Inside a toy robot's chest, one piece must turn a crank's motion into the opening of two arms. The datum is the crank pin's centre at the start of travel, with y rearward, x from the centre plane and z up from an ABS floor. The steel pin is 1.5 mm thick and ends at x = ±4; its 2.6 mm thick crank stands in the middle. It moves 8.5 mm rearward while its height ranges from z = +0.4 to -3.1. The floor is open to x = ±5.8 there. The arms' 1.5 mm lever pins start at x = ±13, y = 10.5, swing inward to 11.5 and back, and hang from z = 2.9 down to 0.9. Guide walls stand at x = ±14.7, and ribs at x = 7.2 to 8.4 hold the piece down at z = 1.45. A blocked arm brings up to 50 N. We need 100,000 a year.

Steel pins rub in it and it slides on ABS, so it is moulded in acetal.

A 1.2 mm plate runs on the floor. It is 29.2 mm wide, 0.1 mm clear of each guide wall and 0.25 mm under the ribs, so it can neither twist nor lift far.

Two lugs hang through the floor's opening. Each has an upright channel, 1.6 mm wide at the plate, which takes the pin's push along y and lets its height change freely. The lugs reach z = -4.2, just past the pin's lowest place. There 25 N on one 1.6 mm wall gives 25 × 3.2 / 1.66 = 48 MPa at the plate, below acetal's yield of about 65 MPa. A 3 mm slot in the plate, between the lugs, lets the crank through.

Raised blocks near the sides carry cross slots, also 1.6 mm wide, for the lever pins. They stop at z = 2.8, 0.1 mm under the levers. The slots start at x = 10.5, so the pins never reach their inner ends.

The slots end at x = ±14, 0.25 mm past the pins. If one arm is blocked while the crank draws it shut, all 50 N bears on the 1.4 mm wall behind its pin, up to 2.5 mm from the root. With the slot open at its outer end, that would give 50 × 2.5 / 0.90 = 139 MPa, twice the yield. So a 0.6 mm end wall, thickened by 0.7 mm rounds in its corners, holds the rear wall's free end. That end wall takes up to 50 × 2.5 / 3.8 = 33 N, or 20 MPa. The rear wall bears most when the pin is midway between root and end wall: 50 × 3.8 / 4 / 0.90 = 53 MPa, below the yield.

The model, in CadQuery:

```python
"""Slider."""

import math
import cadquery as cq

WALL = 1.2
LOW_DRAFT = 0.6
PLAY = 0.1
PIN = 1.5
ANKLE = (1.5, 15.5)
LINK = 85
LEAN = 14
FOLD = 80


def polar(centre, radius, angle):
    return (centre[0] + radius * math.cos(math.radians(angle)), centre[1] + radius * math.sin(math.radians(angle)))


CHEST_PIVOT = polar(ANKLE, LINK, 90 + LEAN + FOLD)
FLOOR_Z = 15.0
FLOOR_TOP = FLOOR_Z + WALL
FRONT_POST = (18.3, -71)
BAR_SHUT = 11
BAR_OPEN = 88
BAR_SWING = BAR_OPEN - BAR_SHUT
UPPER_Z = 19.1
CRANK_R, CRANK_SHUT = 7, 110
CRANK_PIN = polar(CHEST_PIVOT, CRANK_R, CRANK_SHUT)
STROKE = polar(CHEST_PIVOT, CRANK_R, CRANK_SHUT - FOLD)[0] - CRANK_PIN[0]
LEVER_R = STROKE / 2 / math.sin(math.radians(BAR_SWING / 2))
LEVER_PIN = polar(FRONT_POST, LEVER_R, 180 + BAR_SWING / 2)
SLIDER_X, SLIDER_Z, FORK_X = 14.6, FLOOR_TOP + 0.05, (1.6, 4.2, 5.5)


def block(x0, x1, y0, y1, z0, z1, draft):
    """A block that leans in from z0 to z1 by the draft."""
    lean = 2 * abs(z1 - z0) * math.tan(math.radians(draft))
    return (
        cq.Workplane("XY", origin=((x0 + x1) / 2, (y0 + y1) / 2, z0))
        .rect(x1 - x0, y1 - y0)
        .workplane(offset=z1 - z0)
        .rect(x1 - x0 - lean, y1 - y0 - lean)
        .loft(ruled=True)
    )


def make_slider():
    """The crank pin runs in its two upright channels, the arms' lever pins in its two cross slots.

    Drawn in the whole toy's axes: the crank pin starts at y = -85.7 (CRANK_PIN[0]), and the floor lies at z = 16.2 (FLOOR_TOP).
    """
    y, slot, half = CRANK_PIN[0], LEVER_PIN[1], (PIN + PLAY) / 2

    side = [(11, y - 2.4), (SLIDER_X, y + 0.5), (SLIDER_X, slot + 2.2), (8.6, slot + 2.2), (8.6, y + 5.8), (6, y + 5.2)]
    plate = (
        cq.Workplane("XY", origin=(0, 0, SLIDER_Z))
        .polyline(side + [(-u, v) for u, v in reversed(side)])
        .close()
        .extrude(WALL)
    )

    pad_x = (8.6 + SLIDER_X) / 2
    pads = (
        cq.Workplane("XY", origin=(0, slot, SLIDER_Z))
        .pushPoints([(-pad_x, 0), (pad_x, 0)])
        .rect(SLIDER_X - 8.6, 4.4)
        .extrude(UPPER_Z - PLAY - SLIDER_Z)
    )

    fork = block(FORK_X[0], FORK_X[2], y - 2.4, y + 2.4, SLIDER_Z, 12, LOW_DRAFT)
    channel = block(-FORK_X[1], FORK_X[1], y - half, y + half, SLIDER_Z + WALL, 11, -LOW_DRAFT)
    gap = cq.Workplane("XY").box(3, 6.7, 21 - SLIDER_Z, centered=(True, False, False)).translate((0, y - 3, SLIDER_Z - 1))

    # the end wall left outside holds the rear wall's free end
    cross_slots = (
        cq.Workplane("XY", origin=(0, slot, 15))
        .pushPoints([(-12.25, 0), (12.25, 0)])
        .rect(3.5, 2 * half)
        .extrude(5)
        .edges("|Z")
        .fillet(0.7)
    )

    return (
        plate.union(pads)
        .union(fork)
        .union(fork.mirror("YZ"))
        .cut(channel)
        .cut(gap)
        .cut(cross_slots)
    )


result = make_slider()
```
